The drive wheel of a robotic mower turns on a short axle that needs a bearing housing, fitted to the chassis from outside. Distances in mm run outward from the mower's middle along the axle.

- The chassis has a flat face at 171 with a round hole of 46.1. Round the hole is a recess, 51.2 across and 1.5 deep, for a 46 x 2 O-ring.
- Four holes for 4.2 mm thread-forming screws lie 27 fore and aft and 14 above and below the axle.
- Gearbox screws fill the hole up to 162, on a circle of 35.
- Two bearings, 28 outside and 8 wide, lie at 171 to 179 and at 190 to 198. The outer one goes in from outside.
- A shaft seal, 30 x 7, ends at 207. The wheel's hub turns from 209 on.
- Shock: 420 N across the axle at 227.
- Mud and rain; 40,000 a year.

The shock hangs 53 mm outside the flange, so I check the tube there first. 420 N gives 22 N m. A tube 35.6 outside and 28 inside has a section modulus of about 2,750 mm³, so it sees 8 MPa even without help. Glass-filled PA6 carries that, and an injection moulding is far cheaper than a machined casting. Six gussets stiffen the corner at the flange.

The flange is 68 x 54 and 3 thick. A 6 mm spigot behind it centres the housing in the chassis and backs the O-ring. It is hollow, 41 mm inside, and ends 3 mm short of the gearbox's screws.

Between the bearings stands a shoulder 11 mm long, and each bearing is pressed against it from its own side. The seal's bore is larger than the bearing, so the outer bearing passes through it. The seats must grip by 0.08 mm, which moulding alone won't hold, so they are moulded with stock and bored. The end at 207 leaves the wheel 2 mm.

CAD program (CadQuery, mm):

```python
"""Axle housing."""

import cadquery as cq

WALL = 3
CLEAR = 4.6
RING_FACE = 171
RING_BORE, HOUSING_FLANGE = 46, (68, 54)
HOUSING_SCREWS = [(i * 27, j * 14) for i in (1, -1) for j in (1, -1)]  # from the axle: x fore and aft, y up; z runs outward along it
INNER_BEARING, OUTER_BEARING, AXLE_SEAL, HOUSING_END = 171, 190, 200, 207
B6001 = (12, 17.1, 28, 8)
SEAT_GRIP, AXLE_SEAL_D = 0.08, 30  # a seat is bored so much under what is pressed into it


def turned(*points):
    """A profile of (r, z) revolved about z."""
    return cq.Workplane("XZ").polyline(points).close().revolve(360, (0, 0, 0), (0, 1, 0))


stock = 0.0

bore, width, flange, seal = B6001[2] - SEAT_GRIP, B6001[3], RING_FACE + WALL, AXLE_SEAL_D / 2
seat = bore / 2 - stock

housing = (
    cq.Workplane("XY", origin=(0, 0, RING_FACE))
    .placeSketch(cq.Sketch().rect(*HOUSING_FLANGE).vertices().fillet(9))
    .extrude(WALL, taper=2)
)
housing = housing.union(turned(
    (0, RING_FACE - 6), (RING_BORE / 2 - 0.4, RING_FACE - 6), (RING_BORE / 2 - 0.05, RING_FACE - 5),
    (RING_BORE / 2, RING_FACE), (17.9, RING_FACE), (17.2, HOUSING_END), (0, HOUSING_END),
))

gusset = (
    cq.Workplane("XY", origin=(0, 0, flange - 1))
    .moveTo(15.5, 0)
    .rect(26 - 15.5, 2 * 1.3, centered=(False, True))
    .workplane(offset=OUTER_BEARING - 3 - (flange - 1))
    .moveTo(15.5, 0)
    .rect(18.2 - 15.5, 2 * 1.1, centered=(False, True))
    .loft(ruled=True)
)
for k in range(6):
    housing = housing.union(gusset.rotate((0, 0, 0), (0, 0, 1), 60 * k))

housing = housing.cut(turned((0, RING_FACE - 7), (20.6, RING_FACE - 7), (20.4, RING_FACE), (0, RING_FACE)))
housing = housing.cut(turned(
    (0, INNER_BEARING), (bore / 2 + 0.5, INNER_BEARING), (seat, INNER_BEARING + 0.5 + stock),
    (seat, INNER_BEARING + width), (bore / 2 - 1.2, INNER_BEARING + width),
    (bore / 2 - 1, OUTER_BEARING), (seat, OUTER_BEARING), (seat, OUTER_BEARING + width - 1 - stock * 5),
    (seal - 0.5, AXLE_SEAL), (seal - 0.11, AXLE_SEAL),
    (seal, HOUSING_END - 0.8), (seal + 0.4, HOUSING_END), (0, HOUSING_END),
))
housing = housing.cut(
    cq.Workplane("XY", origin=(0, 0, RING_FACE - 1))
    .pushPoints(HOUSING_SCREWS)
    .circle(CLEAR / 2)
    .extrude(WALL + 2)
)

result = housing
```
